The robot pushes its charging contacts out of its tail on a small rail. Design the shelf under that mechanism; 100 a year.

x runs rearward from the drive axle, y from the centre line, heights from the road; all in mm.

- The shelf's top is 229 high. It lies between two plates of the welded, coated aluminium frame, inner faces at y ±70, x 325 to 505. A frame plate at x 519 to 524 ends under it, 224 high.
- Rail: M3 on the centre line at x 391, 431, 471 and 511.
- Push rod post, 20 in diameter: M4 at x 320. The rod pulls or pushes with up to 200 N, 39 above the shelf.
- Limit switch: M4 at x 350 and 382, y 28.
- A rubber port frame stands on the rear end, from x 526.

A flat plate does this. It is laser cut from 5052-H32, welded in and coated with the frame.

Thickness is 5 mm: it fills the step between the frame plate's edge at 224 mm and the required top at 229 mm, and gives the M3 and M4 screws threads in the plate itself. Nuts underneath would be out of reach once the frame is closed.

The worst load is the push rod's: 200 N × 39 mm = 7.8 N m at the post. If only a strip 40 mm wide carries it, less the screw's hole, that bends the plate with 7,800/150 = 52 N/mm².

In length it runs from x = 308 to 530 mm. The front end leaves 12 mm round the post's screw, so the 20 mm post stands fully on metal. The rear end reaches 4 mm under the rubber port frame, enough to bond it down. The corners are rounded by 3 mm.

The model, in CadQuery:

```python
"""Slide shelf. x and y as in the brief; z = 0 is its underside, 224 above the road."""

import cadquery as cq

SIDES = (1, -1)

PLATE = 5
TOWER_WEB_Y = 70
EAR = 12
RAIL_SCREWS = [(391 + 40 * k, 0) for k in range(4)]
CONTACT_X = (378, 530)
PUSH_SEAT_X = 320
HOME_SWITCH = (20, 12, 26, 0)
HOME_SWITCH_AT = (366, 28)


def ears(size, centre=(0, 0)):
    """The two screw holes of a boxed unit."""
    return [(centre[0] + s * (size[0] + EAR) / 2, centre[1]) for s in SIDES]


x0, x1 = PUSH_SEAT_X - 12, CONTACT_X[1]

shelf = (
    cq.Workplane("XY")
    .moveTo((x0 + x1) / 2, 0)
    .rect(x1 - x0, 2 * TOWER_WEB_Y)
    .extrude(PLATE)
    .edges("|Z")
    .fillet(3)
    .pushPoints(RAIL_SCREWS)
    .circle(3 / 2)
    .cutBlind(PLATE)
    .pushPoints([(PUSH_SEAT_X, 0), *ears(HOME_SWITCH, HOME_SWITCH_AT)])
    .circle(4 / 2)
    .cutBlind(PLATE)
)

result = shelf
```
